- This is the running surface of a free roller in a mecanum wheel; eight rollers must roll as one 60 mm circle.
- Datum: the middle of the roller's axis, which passes 23.3 mm from the wheel's axle and leans 36.6° to it.
- Carrier: a PC spindle, 5 mm in diameter, with a collar 8.4 mm across from 9.9 to 11.5 mm on each side of the middle.
- The wheel's rims leave 12.9 mm of length on each side of the middle.
- Load: up to 21 N on one roller, anywhere along it, with side drag when the robot turns.
- Must grip paper and table tops and leave no marks.
- Classroom use, dry.
- 320,000 a year.

At the middle the tread's radius is what remains to the wheel's circle: 30 - 23.3 = 6.7 mm. Towards the ends the leaning axis moves away from the axle. At 12.2 mm it is 24.4 mm out, so the radius there drops to 5.6 mm. An arc through these points gives the barrel shape.

The length is 24.4 mm, which keeps 0.7 mm from the rims at each end. A tread 1 mm longer at each end would close more of the gap to the next roller but would rub.

TPE gives grip and can be injection moulded straight onto the PC spindle, to which it bonds. At 320,000 a year that saves fitting sleeves by hand. The tread fills the space between the collars, 4.2 mm thick at the middle, so side drag pushes it against a shoulder and does not rely on the bond alone. A 0.7 mm lip runs past each collar.

CAD program (build123d, mm):

```python
"""Roller tread. Barrelled so that the eight rollers roll as one circle."""

import math
from build123d import *

WHEEL_R = 30
ROLLERS = 8
BALL_R = 25.2
ROLLER_STEP = 360 / ROLLERS
ROLLER_AT = BALL_R * math.cos(math.radians(ROLLER_STEP / 2))
TREAD_R, TREAD_END_R, TREAD_L, TREAD_LIP = WHEEL_R - ROLLER_AT, 5.6, 24.4, 0.7
SPINDLE_D = 5
COLLAR_D = 8.4
COLLAR_T = 1.6

end, collar = TREAD_L / 2, TREAD_L / 2 - TREAD_LIP - COLLAR_T
inside = [(TREAD_END_R, end), (COLLAR_D / 2 + 0.3, end), (COLLAR_D / 2, end - TREAD_LIP), (COLLAR_D / 2, collar), (SPINDLE_D / 2, collar)]
with BuildPart() as tread:
    with BuildSketch(Plane.XZ):
        with BuildLine():
            ThreePointArc((TREAD_END_R, -end), (TREAD_R, 0), (TREAD_END_R, end))
            Polyline(*inside, *[(r, -z) for r, z in inside[::-1]])
        make_face()
    revolve(axis=Axis.Z)

result = tread.part
```
